- Carries hydraulic oil along one side of a machine, between two steel end blocks.
- The blocks' facing sides are 2,900 mm apart. Each has a socket of 60.5 diameter, 20 deep, into which the pipe is welded.
- Two brackets hold it 760 mm either side of the middle, in holes of 60.5.
- Flow: 306 L/min at the peak, for two cylinders; about 5 m/s is acceptable.
- Pressure: 210 bar now, 280 bar later.
- The finished rail is pickled and flushed before use.
- Forty a year.

The sockets ask for a 60 mm outside diameter, which leaves wall and length to choose. An 8 mm wall gives a 44 mm bore, and 306 L/min through 1,520 mm² is 3.4 m/s. At 280 bar the hoop stress at the bore is 28 x (30² + 22²) / (30² - 22²) = 93 MPa, well inside what S355 takes. A thicker wall would only narrow the bore and add weight.

The pipe is sawn from steel tube to 2,937 mm. Each end goes 18.5 mm into its socket and stays 1.5 mm off the floor, so the weld can shrink without straining against it. It has no threads or side holes: every port sits in the end blocks, and a plain bore is easy to pickle and flush.

The model, in OpenSCAD:

```openscad
// Main pipe.

$fn = 96;

rail_half = 1450;
pipe_socket = 20;
pipe_gap = 1.5;
main_pipe = [60, 8]; // diameter, wall
eps = 0.01;

pipe_end = rail_half + pipe_socket - pipe_gap;

module tube(d, wall, start, end) {
    translate([0, 0, start])
        difference() {
            cylinder(d = d, h = end - start);
            translate([0, 0, -eps])
                cylinder(d = d - 2 * wall, h = end - start + 2 * eps);
        }
}

module make_main_pipe() {
    tube(main_pipe[0], main_pipe[1], -pipe_end, pipe_end);
}

make_main_pipe();
```
